The upper shell of a 45 g folding quadcopter covers the electronics and completes four arm pivots. Measured from the floor under its centre, z up and nose toward +y, hollow pivot pins stand at x, y = ±24.6 mm, 4.6 mm across at z 7.7 and tapering by 0.6° a side to their tops at z 20.4; arm sleeves 8.2 mm across press upward at z 13.7 with 2 to 5 N. The base's core wall, 32.6 x 30 mm outside, also ends at z 13.7, and 1.2 mm screws rise through the pins to z 23.9. Over the front pins they enter separate caps, which rest at z 24.9 and meet the shell at z 22.1. Folded rotors reach up to z 21.2, a 7.2 mm button stands at y -6.3, and a 7.5 mm camera barrel looks out through the front wall at z 13.7. A 0.9 mm aerial wire leaves through the right wall at y 2, z 14.3, and a tail lamp shines out through the middle of the rear wall, between z 13.7 and 17.4. The barometer's foam, 5 mm square, hangs from the shell at x -4.4, y 1.2, with its top at z 22.6. The craft may be 30 mm high and crashes daily; 100,000 are needed a year.

The shell has to cover the core, hold four pins upright and leave the rotors room to fold. I mould it in ABS, which is tough enough for daily knocks, with a wall of 1.15 mm.

The saucer's rim stays at z 22.1, 0.9 mm above the folded rotors. The core wall goes down to meet the base at z 13.7 and runs out through necks to four posts about 7 mm across. Each post takes its pin with about 0.15 mm of clearance, and its lower end stops the arm's sleeve. Bore and pin have nearly the same draft, so the fit is even over the length.

In the rear posts, bosses with 0.95 mm pilots hang down to the pins and give the screws just over 3 mm of thread, point included. The front posts are open for the caps' bosses. Half of the camera's hole lies in this wall, so the camera can be laid in from above before closing. Four ribs stiffen the overhanging saucer.

The model, in build123d:

```python
"""Lid."""

import functools
import math
from collections import namedtuple
from build123d import *

WALL = 1
DRAFT = 1
FILLET, BLEND = 0.4, 0.7  # inside corners of lid and base: at the roots of walls, and the corners that those roots run round
SEAM = 0.1  # gap between mouldings that lie side by side
PILOT = 0.95
POST = 24.6  # half the square of the four fold axes
POST_R = POST * math.sqrt(2)
CORNERS = (45, 135, 225, 315)
Z_CORE = 13.7  # seam of base and lid, and axis of the camera
Z_LID = 22.1  # lower edge of the lid
Z_TOP = 26.5
DISC_R = 32
CORE_X = 16.3
CORE_Y = 15
KINK_FRONT, KINK_SIDE = (12.9, CORE_Y), (CORE_X, 11.6)  # where the flat walls turn toward a post
NECK_W = 5  # across the two walls where they reach a post
LENS_HOLE = 7.6
AERIAL_Y, AERIAL_HOLE = 2, 1.2
LAMP_WINDOW_W, LAMP_WINDOW_H = 3, 3.7  # for the tail lamp, in the rear wall
SWELL = [(DISC_R, 22.95), (28.3, 24.05), (24.2, 24.5), (22.4, 24.15), (20.9, 23.3)]  # radius and height, from the rim to the groove
FIELD_Z = 24.7  # top of the sunk dome
RIDGE = [(3.9, 30, 3.6), (6.3, 7, 45), (12.3, -5.9, 18), (32.5, -17.3, 9.5), (32.5, -32.4, 9), (15.8, -32.4, 12), (9.2, -20.4, 0.3), (0, -23.3, 25)]  # right half: corner and radius
RIDGE_Z, RIDGE_CROWN, RIDGE_EDGE, RIDGE_DRAFT = 26.7, 460, 2.6, 3
LID_WALL = 1.15
NOSE_R, NOSE_SLOPE = 24.3, 35
RING_R, RING_TOP_R, RING_Z = 5.6, 5.1, 25.6  # raised ring on each lobe
REAR_RING = (4.2, 3.3)
RING_FLOOR = 25.9
POST_D, POST_BORE = 7, 4.7
POST_TOP = RING_FLOOR - WALL
BOSS_D = 2.8  # for the body screws
BUTTON_Y, BUTTON_D, BUTTON_PLAY = -6.3, 7.2, 0.25
LID_RIB_Z = 22
CAP = [(7.3, 0), (6.2, 4), (3.1, 6.9), (-1.6, 9), (-6.9, 10), (-12.9, 0)]  # tip, flank, corner and heel
PIN_TOP = 20.4
PIN_DRAFT = 0.6
HATCH_Y = CORE_Y - WALL
Z_BOARD, BOARD_T = 17.8, 0.8
BAROMETER = (-4.4, 1.2)
CAMERA_W = 8
FOAM_W = 5
FOAM_T = 4
FOAM_RIB = 1.2
Z_PARTS = Z_BOARD + BOARD_T
Via = namedtuple("Via", "x y")
LOW = (Align.CENTER, Align.CENTER, Align.MIN)
HIGH = (Align.CENTER, Align.CENTER, Align.MAX)


def outline(points, plane=Plane.XY):
    """A closed sketch through points: (x, y) is a corner, (x, y, r) a rounded one, Via(x, y) lies on an arc between its neighbours."""
    path = []
    if sum(a[0] * b[1] - a[1] * b[0] for a, b in zip(points, [*points[1:], points[0]])) < 0:
        points = points[::-1]
    for before, point, after in zip([points[-1], *points], points, [*points[1:], points[0]]):
        if len(point) == 2:
            path.append(point)
            continue
        corner = Vector(point[:2])
        back, on = ((Vector(p[:2]) - corner).normalized() for p in (before, after))
        half = math.radians(back.get_angle(on)) / 2
        middle = corner + (back + on).normalized() * point[2] * (1 / math.sin(half) - 1)
        start, end = (corner + way * point[2] / math.tan(half) for way in (back, on))
        path += [(start.X, start.Y), Via(middle.X, middle.Y), (end.X, end.Y)]
    with BuildSketch(plane) as sketch:
        with BuildLine():
            for before, point, after in zip([path[-1], *path], path, [*path[1:], path[0]]):
                if isinstance(point, Via):
                    ThreePointArc(before, tuple(point), after)
                elif not isinstance(after, Via):
                    Line(point, after)
        make_face()
    return sketch.sketch.face()


def inside(points, inset):
    """Rounded corners that run anticlockwise, moved inward by inset."""
    moved = []
    for before, point, after in zip([points[-1], *points], points, [*points[1:], points[0]]):
        come, go = (Vector(point[:2]) - Vector(before[:2])).normalized(), (Vector(after[:2]) - Vector(point[:2])).normalized()
        spot = Vector(point[:2]) + Vector(-come.Y - go.Y, come.X + go.X) * inset / (1 + come.dot(go))
        moved.append((spot.X, spot.Y, point[2] - math.copysign(inset, come.cross(go).Z)))
    return moved


def turned(points, blends=()):
    """A solid of revolution about z from a profile of (radius, height) points; blends: (point, radius) for corners beside arcs."""
    with BuildPart() as part:
        with BuildSketch(Plane.XZ) as profile:
            add(outline(points))
            for point, radius in blends:
                fillet(profile.vertices().sort_by_distance(point)[0], radius)
        revolve(axis=Axis.Z)
    return part.part


def room_beside(room, walls, rounded):
    """What the walls leave of a room, with a fillet at their roots; rounded says of a root's middle whether it gets one."""
    with BuildPart() as rest:
        add(room)
        add(walls, mode=Mode.SUBTRACT)
        fillet([edge for edge in rest.edges(Select.NEW) if rounded(edge @ 0.5)], FILLET)
    return rest.part


def lean(height, draft=DRAFT):
    return height * math.tan(math.radians(draft))


def corner(k):
    """The fold axis of corner k on the floor, with x along the open arm."""
    return Rot(0, 0, CORNERS[k]) * Pos(POST_R, 0, 0)


def neck_end(side, inset=0.0):
    """Where a neck wall of the front right corner meets its post; side 1 is the front wall, -1 the side wall."""
    spot = (corner(0) * Pos(-1.9, side * (NECK_W / 2 - inset), 0)).position
    return spot.X, spot.Y


def quarters(points):
    """A closed outline from its front right quarter, given from the side to the front."""
    half = [*points, *[(-p[0], *p[1:]) for p in reversed(points)]]
    return [*half, *[(-p[0], -p[1], *p[2:]) for p in half]]


@functools.cache
def lid_disc(inset):
    """The lid's saucer, or the room under it at that depth."""
    rim, flank, crest, slope, groove = [(r + 0.3 * inset * (i > 2), z - inset) for i, (r, z) in enumerate(SWELL)]
    floor = Z_LID - 2 * inset
    return turned([(0, floor), (rim[0], floor), rim, Via(*flank), crest, Via(*slope), groove, Via(groove[0] / 2, FIELD_Z - inset - (FIELD_Z - SWELL[-1][1]) / 4), (0, FIELD_Z - inset)],
                  [] if inset else [(groove, FILLET)])


@functools.cache
def lid_ridge(inset):
    """The Y-shaped ridge with its two rear lobes, or the room under it."""
    plan = outline(inside([*[(-x, y, r) for x, y, r in RIDGE[:-1]], *RIDGE[::-1]], inset), Plane.XY.offset(Z_LID - inset))
    nose, foot = NOSE_R - 1.3 * inset, SWELL[2][1] + 0.2
    with BuildPart() as ridge:
        extrude(plan, amount=7, taper=RIDGE_DRAFT)
        with Locations((0, BUTTON_Y / 2, RIDGE_Z - RIDGE_CROWN)):
            Sphere(RIDGE_CROWN - inset, rotation=(90, 0, 0), mode=Mode.INTERSECT)
        fillet(ridge.faces().filter_by(GeomType.SPHERE).edges(), RIDGE_EDGE - inset)
        end = outline([(nose, Z_CORE), (nose, foot), (nose - lean(4, NOSE_SLOPE), foot + 4), (40, foot + 4), (40, Z_CORE)], Plane.XZ)
        revolve(end.rotate(Axis.Z, 60), Axis.Z, 60, mode=Mode.SUBTRACT)
    return ridge.part


def lobe_ring(dish):
    """The raised ring on a lobe; dish: the radii of its hollow at top and floor."""
    under = RING_FLOOR - 1.5
    return turned([(0, under), (RING_R, under), (RING_R, RING_Z + 0.2), (RING_TOP_R, Z_TOP, 0.3), (dish[0], Z_TOP, 0.3), (dish[1], RING_FLOOR), (0, RING_FLOOR)])


def screw_boss():
    """Hangs in a post down to the fold pin, and takes the body screw."""
    top, r, pilot = POST_TOP + 0.3, BOSS_D / 2, PILOT / 2
    return turned([(pilot + 0.15, PIN_TOP), (r, PIN_TOP), (r + lean(top - PIN_TOP, PIN_DRAFT), top), (0, top), (0, POST_TOP), (pilot, POST_TOP), (pilot, PIN_TOP + 0.3)])


def post_bore(top):
    r = POST_BORE / 2
    return turned([(0, Z_CORE - 1), (r + 0.25, Z_CORE - 1), (r + 0.25, Z_CORE), (r - 0.04, Z_CORE + 0.4), (r - 0.04 - lean(top - Z_CORE, PIN_DRAFT), top), (0, top)])


def cap_plan(grow, z):
    tip, shoulder, flank, side, end, heel = CAP
    plan = outline([flank, Via(*tip), (flank[0], -flank[1]), Via(side[0], -side[1]), (end[0], -end[1]), Via(*heel), end, Via(*side)], Plane.XY.offset(z))
    if grow:
        plan = Face(plan.outer_wire().offset_2d(grow, kind=Kind.INTERSECTION))
    return plan if plan.normal_at().Z > 0 else -plan


def core_plan(inset, z):
    """The core with its four necks, as far as the posts."""
    side, front = (KINK_SIDE[0] - inset, KINK_SIDE[1] + 0.3 * inset), (KINK_FRONT[0] + 0.45 * inset, KINK_FRONT[1] - inset)
    return outline(quarters([side, neck_end(-1, inset), neck_end(1, inset), front]), Plane.XY.offset(z))


def frame_plan(inset, z, post_d, mode=Mode.ADD):
    """The core with its necks and posts, or the room inside it, with rounded corners."""
    with BuildSketch(Plane.XY.offset(z)) as plan:
        add(core_plan(inset, 0))
        with PolarLocations(POST_R, len(CORNERS), CORNERS[0]):
            Circle(post_d / 2, mode=mode)
        fillet([v for v in plan.vertices() if math.hypot(v.X, v.Y) < POST_R], BLEND)
    return plan.sketch.face()


@functools.cache
def lid_frame():
    """The upper half of the core wall with its necks and posts."""
    high = Z_TOP - Z_CORE
    with BuildPart() as frame:
        extrude(-frame_plan(-lean(high, PIN_DRAFT), Z_TOP, POST_D + 2 * lean(Z_TOP - Z_LID, PIN_DRAFT)), amount=high, taper=PIN_DRAFT)
        extrude(frame_plan(LID_WALL, Z_CORE, POST_D - 2 * lean(Z_LID - Z_CORE, PIN_DRAFT), Mode.SUBTRACT), amount=high, taper=PIN_DRAFT, mode=Mode.SUBTRACT)
    return frame.part


@functools.cache
def make_lid():
    with BuildPart() as lid:
        add(lid_disc(0))
        add(lid_ridge(0))
        with Locations(corner(2), corner(3)):
            add(lobe_ring(REAR_RING))
        with Locations((0, 0, Z_LID)):
            Cylinder(SWELL[2][0], WALL, align=HIGH)  # the fillets at the walls' roots reach below the rim
        add(lid_walls())
        add(room_beside(lid_disc(LID_WALL), lid_frame(), lambda at: at.Z > Z_LID and math.hypot(at.X, at.Y) < SWELL[-1][0]), mode=Mode.SUBTRACT)
        add(room_beside(lid_ridge(LID_WALL), lid_frame(), lambda at: at.Z > Z_LID - 1), mode=Mode.SUBTRACT)
        add(lid_ribs())
        for k in (0, 1):  # the front caps sit in cut-outs, on the neck walls
            extrude(corner(k) * cap_plan(SEAM, Z_LID), amount=6, mode=Mode.SUBTRACT)
        with Locations(corner(0), corner(1)):
            add(turned([(0, Z_LID), (POST_D / 2, Z_LID), (POST_D / 2 - 0.05, POST_TOP), (0, POST_TOP)]))
            add(post_bore(POST_TOP + 1), mode=Mode.SUBTRACT)
        with Locations(corner(2), corner(3)):
            add(post_bore(POST_TOP), mode=Mode.SUBTRACT)
            add(screw_boss())
        with Locations((0, BUTTON_Y, Z_LID)):
            Cone(BUTTON_D / 2 + BUTTON_PLAY - lean(4, PIN_DRAFT), BUTTON_D / 2 + BUTTON_PLAY + lean(4, PIN_DRAFT), 8, align=LOW, mode=Mode.SUBTRACT)
        with Locations(Location((0, CORE_Y, Z_CORE), (90, 0, 0))):
            Cylinder(LENS_HOLE / 2, 4, mode=Mode.SUBTRACT)
        add(wall_notch(AERIAL_HOLE, AERIAL_HOLE).moved(Location((CORE_X, AERIAL_Y, Z_CORE), (0, 0, 90))), mode=Mode.SUBTRACT)
        add(wall_notch(LAMP_WINDOW_W, LAMP_WINDOW_H).moved(Pos(0, -CORE_Y, Z_CORE)), mode=Mode.SUBTRACT)
    return lid.part


def wall_notch(width, height):
    """An arched opening that rises from the seam, through a wall along x."""
    r, spring = width / 2, height - width / 2
    with BuildPart() as notch:
        extrude(outline([(r + lean(spring), 0), (r, spring), Via(0, height), (-r, spring), (-r - lean(spring), 0)], Plane.XZ), amount=2, both=True)
    return notch.part


@functools.cache
def lid_walls():
    """The frame, trimmed to the inside of the lid."""
    with BuildPart() as walls:
        add(lid_frame())
        extrude(box_plan(CAMERA_W / 2 + 0.3, HATCH_Y - 1, HATCH_Y + 0.05, 0, 0, Z_CORE), amount=CAMERA_W / 2 + 0.2, taper=PIN_DRAFT, mode=Mode.SUBTRACT)  # seat of the camera
        add(lid_core(), mode=Mode.INTERSECT)
    return walls.part


@functools.cache
def lid_ribs():
    with BuildPart() as ribs:
        for angle, wall in ((0, CORE_X), (90, CORE_Y), (180, CORE_X), (270, CORE_Y)):
            rib = outline([(wall - 0.4, LID_RIB_Z), (wall + 0.6, LID_RIB_Z), (DISC_R - 3.5, Z_LID + 0.8), (DISC_R - 3.5, Z_TOP), (wall - 0.4, Z_TOP)], Plane.XZ)
            extrude(rib.rotate(Axis.Z, angle), amount=LID_WALL / 2, both=True)
        with BuildSketch(Plane.XY.offset(Z_PARTS + FOAM_T)):  # the barometer's foam is stuck under these
            with Locations(BAROMETER):
                with GridLocations(FOAM_W / 2, 0, 2, 1):
                    Rectangle(FOAM_RIB, FOAM_W)
        extrude(amount=Z_TOP - Z_PARTS - FOAM_T, taper=-PIN_DRAFT)
        add(lid_core(), mode=Mode.INTERSECT)
    return ribs.part


@functools.cache
def lid_core():
    """All that lies under the middle of the lid's wall."""
    with BuildPart() as room:
        with Locations((0, 0, Z_LID)):
            Box(100, 100, 30, align=HIGH)
        add(lid_disc(WALL / 2))
        add(lid_ridge(WALL / 2))
    return room.part


def box_plan(x, y0, y1, r0, r1, z):
    """A rectangle, 2 x wide, with radius r0 at its corners at y0 and r1 at those at y1."""
    return outline([(px, py, r) if r else (px, py) for px, py, r in ((x, y0, r0), (x, y1, r1), (-x, y1, r1), (-x, y0, r0))], Plane.XY.offset(z))


result = make_lid()
```
